The front edge of a quadcopter's lower deck hits things first, at up to full speed and with 800 g behind it. It needs a replaceable buffer.

Datum: midway between two M3 screws at x = ±13, on the deck's underside, y rearward. The deck is 2.5 mm thick laminate. Its sides run straight at x = ±16.4, turn with radius 3.5 at y = −5.1, and meet in a blunt nose at y = −7.8, rounded at radius 10. The two screws are M3 x 8 with heads 5.7 mm across and 1.65 mm high; they come from below and need at least 4 mm of thread above the deck. They may hold your part too.

Another pair of screw heads lies 13 mm further back. The ground is 7.5 mm below the deck. Mud, grit and rain are normal. Plan for 5000 a year plus spares.

The laminate's edge would split under direct blows, so a rim of TPU covers it. Injection moulding in two halves, parted at the top of the floor, gives the shape without slides.

The rim is 1.6 mm thick, lies against the deck's edge and is as high as the deck, 2.5 mm. It runs round the nose and back past both screws. A floor 2.6 mm thick lies under the deck and ends 4 mm behind the screws, clear of the next pair of heads.

The two deck screws hold it. Pockets 6 mm across and 1.4 mm deep leave 1.2 mm of TPU under the heads, so 8 − 1.2 − 2.5 = 4.3 mm of thread remains. The heads stand 0.25 mm proud of the floor, still 4.65 mm above flat ground. As they bear on soft TPU, they must be tightened lightly and locked.

The part in CadQuery (millimetres):

```python
"""Nose bumper. The brief's datum, midway between the two screws on the deck's underside, is at (0, -74.5, 0) here; the axes run the same way."""

import cadquery as cq

PLATE_T = 2.5
M3_MOULDED = 3.4
NOSE_POST = (13, -65.8)
NOSE_HALF = [(0, -82.3, 10), (16.4, -79.6, 3.5)]
CAMERA_Y = -64
SIDE_FOOT_HOLES = (-10.5, 2.5)
BUMPER_WALL, BUMPER_FLOOR, BUMPER_END, BUMPER_EDGE = 1.6, 2.6, -72, 0.5
BUMPER_FLOOR_END = -70.5
HEAD_POCKET_D, HEAD_POCKET_DEPTH = 6, 1.4


def both(place):
    """A place on the left and its twin on the right."""
    return [place, (-place[0], place[1])]


def nose(height, rear, wall=0):
    """The nose's rounded outline, grown by wall, cut square at y = rear and extruded from z = 0."""
    (tip_x, tip_y, tip_r), (side_x, side_y, side_r) = NOSE_HALF
    back = rear - wall
    outline = (
        cq.Workplane("XY")
        .polyline([(tip_x, tip_y), (side_x, side_y), (side_x, back), (-side_x, back), (-side_x, side_y)])
        .close()
    )
    if wall:
        outline = outline.offset2D(wall, "intersection")
    return (
        outline.extrude(height)
        .edges("|Z").edges("not(<Y or >Y)").fillet(side_r + wall)
        .edges("|Z").edges("<Y").fillet(tip_r + wall)
    )


floor = nose(-BUMPER_FLOOR, BUMPER_FLOOR_END, BUMPER_WALL).edges("|Z").edges(">Y").fillet(BUMPER_WALL)
rim = nose(PLATE_T, BUMPER_END, BUMPER_WALL).cut(nose(PLATE_T, CAMERA_Y))

bumper = floor.union(rim)
bumper = bumper.faces(">Z").edges("not(>Y)").fillet(BUMPER_EDGE)
bumper = bumper.faces("<Z").edges().fillet(BUMPER_EDGE)
bumper = (
    bumper.faces("<Z")
    .workplane(origin=(0, CAMERA_Y + SIDE_FOOT_HOLES[0], -BUMPER_FLOOR))
    .pushPoints(both((NOSE_POST[0], 0)))
    .cboreHole(M3_MOULDED, HEAD_POCKET_D, HEAD_POCKET_DEPTH, BUMPER_FLOOR)
)

result = bumper
```
